In the base of a welding robot a small battery board keeps the encoders' turn counts, and it needs a tray on the inside of the connector panel. Two M4 threads in the panel, 90 mm apart, are the datum. The board is 110 × 70 and lies level, its middle 72 mm from the panel and its underside 8 mm below the threads. It stands on four standoffs, 8 mm high with M3 studs 4 mm long, on a 100 × 60 pattern. A socket's opening begins 11.5 mm above the threads. The tray has to pass an opening in the base that is 158 wide and reaches 25 below them. The whole base shakes with the robot and travels with it. 100 a year.

The board weighs little, so the threads set the sheet. Three millimetres of DC01 gives M3 six turns, and the standoffs screw straight in without nuts. The tray is laser-cut, bent once and painted.

The shelf is 130 wide and reaches 115 from the panel, so the board (37 to 107) lies wholly over it, and 14 is left at each side of the 158 opening. Its top is 16 below the panel's threads, which with 8 mm standoffs puts the board at the asked height. The upright is 28 high and ends 9 above the threads, 2.5 short of the socket's opening. Two 4.5 holes take the M4 screws.

The model, in FreeCAD:

```python
"""Board tray. x = 0 is midway between the panel's threads, y runs inward from the panel's inner face, and z = 0 is the shelf's underside, 19 below the threads."""

import math
import FreeCAD as App
import Part
from FreeCAD import Vector

X, Y, Z = Vector(1, 0, 0), Vector(0, 1, 0), Vector(0, 0, 1)
CLEAR = {3: 3.4, 4: 4.5, 5: 5.5, 6: 6.6, 8: 9, 10: 11, 12: 13.5, 16: 17.5}  # ISO 273 medium


def grid(xs, ys, zs):
    """Every place that these coordinates give; each is a number or a list."""
    xs, ys, zs = ([v] if isinstance(v, (int, float)) else v for v in (xs, ys, zs))
    return [Vector(x, y, z) for x in xs for y in ys for z in zs]


def pair(half, middle=0):
    return [middle - half, middle + half]


TRAY_W = 130
TRAY_T = 3
TRAY_SCREWS = grid(pair(45), 0, 19)
TRAY_PATH = [(1.5, 28), (1.5, 1.5), (115, 1.5)]
BOARD_HOLES = grid(pair(50), pair(30), 0)
BOARD_OUT = 72


def moved(spots, by):
    return [p + Vector(*by) for p in spots]


def hole(spots, up, d, depth):
    return [Part.makeCylinder(d / 2, depth, p, -up) for p in spots]


def folded(path, thickness, width):
    """A strip along x with one square bend; path: its middle line's corners (y, z); the radius inside the bend is one thickness."""
    top, end = path[0][1], path[-1][0]
    bend = 2 * thickness  # outer radius, and the bend's centre in y and z

    def at(y, z):
        return Vector(-width / 2, y, z)

    def halfway(radius):
        return at(*[bend - radius * math.sqrt(0.5)] * 2)

    strip = Part.Wire([
        Part.LineSegment(at(0, top), at(0, bend)).toShape(),
        Part.Arc(at(0, bend), halfway(bend), at(bend, 0)).toShape(),
        Part.LineSegment(at(bend, 0), at(end, 0)).toShape(),
        Part.LineSegment(at(end, 0), at(end, thickness)).toShape(),
        Part.LineSegment(at(end, thickness), at(bend, thickness)).toShape(),
        Part.Arc(at(bend, thickness), halfway(thickness), at(thickness, bend)).toShape(),
        Part.LineSegment(at(thickness, bend), at(thickness, top)).toShape(),
        Part.LineSegment(at(thickness, top), at(0, top)).toShape(),
    ])
    return Part.Face(strip).extrude(X * width)


tray = folded(TRAY_PATH, TRAY_T, TRAY_W)
screws = hole(TRAY_SCREWS, -Y, CLEAR[4], TRAY_T)
# M3 threads at their major diameter
threads = hole(moved(BOARD_HOLES, (0, BOARD_OUT, TRAY_T)), Z, 3, TRAY_T)

result = tray.cut(screws + threads)
Part.show(result)
```
